Wood dust must stay out of a router spindle's front bearings, and their outer rings must be held fast. One part at the spindle's front does both jobs; 3,000 are needed a year.

Distances run forward from the front face of the outer ring.

- Outer ring: 37 mm across; clamp it outside 33 mm diameter.
- Nose: its 37 mm bore ends at 3.17 mm, in the floor of a recess 47.5 mm across and 3.83 mm deep. Six M2.5 threads lie on a 42 mm circle. The depth varies by a few hundredths between spindles, and the screws must always clamp the ring.
- Shaft locknut, turning at up to 24,000 rpm: a collar 32.4 mm across from 0.5 to 3 mm, then 29 mm across. Spanner flats start at 7.5 mm; stay behind them.
- Dust: IP5X, without rubbing.
- Load: 100 N along the shaft.

The locknut's 29 mm surface moves at π x 0.029 x 400 = 36 m/s, where a rubbing lip would heat and wear. The cap therefore seals with narrow gaps. Its bore is 33 mm round the collar, then steps in to 29.6 mm at 3.5 mm, which leaves 0.3 mm a side at both diameters. The lip overlaps the collar by 1.4 mm, so dust must pass out round the collar, then inward against its spin.

A spigot 36.95 mm across and 3.2 mm long presses on the bearing ring. The recess floor is only 3.17 mm away, so 0.03 mm stays open under the plate until the screws close it and clamp the ring. Each spigot is ground to suit its own nose.

If the 100 N pulls forward, the six screws share it at 17 N each.

It is turned from C45 steel, with spigot and seal bores cut in one chucking to keep the gaps even.

The part in OpenSCAD (millimetres):

```openscad
// Front cap.

$fn = 96;

CLEAR = 2.9;  // M2.5
EDGE = 0.5;
LENGTH = 135;
FRONT_BEARING = [20, 37, 9];
FRONT_Y = 140;
SPACER_L = 10;
PAIR_END_Y = FRONT_Y + 2 * FRONT_BEARING[2] + SPACER_L;
OUTER_LAND = 33;
NOSE_L = 40;
CAP_D = 47.2;
CAP_T = 3.8;
CAP_CIRCLE = 42;
CAP_SCREWS = 6;
NOSE_END_Y = LENGTH + NOSE_L;
CAP_L = NOSE_END_Y - PAIR_END_Y;
LOCK_D = 29;
FLINGER_L = 3;
SEAL_GAP = 0.3;
eps = 0.01;

CAP_SPIGOT = FRONT_BEARING[1] - 0.05;
CAP_BORE = LOCK_D + 2 * SEAL_GAP;

// Outlines as [diameter, z], up the outside and down the inside
CAP_OUTSIDE = [
    [CAP_SPIGOT - 0.6, 0],
    [CAP_SPIGOT, 0.3],
    [CAP_SPIGOT, CAP_L - CAP_T],
    [CAP_D, CAP_L - CAP_T],
    [CAP_D, CAP_L]
];
CAP_INSIDE = [
    [CAP_BORE, CAP_L],
    [CAP_BORE, FLINGER_L + EDGE],
    [OUTER_LAND, FLINGER_L + EDGE],
    [OUTER_LAND, 0]
];

module half_section(outline) {
    polygon([for (p = outline) [p[0] / 2, p[1]]]);
}

// Its spigot is ground to suit the bearings, so that the screws just close the gap under its plate and clamp the outer rings.
module cap() {
    difference() {
        rotate_extrude()
            half_section(concat(CAP_OUTSIDE, CAP_INSIDE));
        for (k = [0 : CAP_SCREWS - 1])
            rotate([0, 0, 360 * k / CAP_SCREWS])
                translate([CAP_CIRCLE / 2, 0, CAP_L - CAP_T - eps])
                    cylinder(d = CLEAR, h = CAP_T + 2 * eps);
    }
}

cap();
```
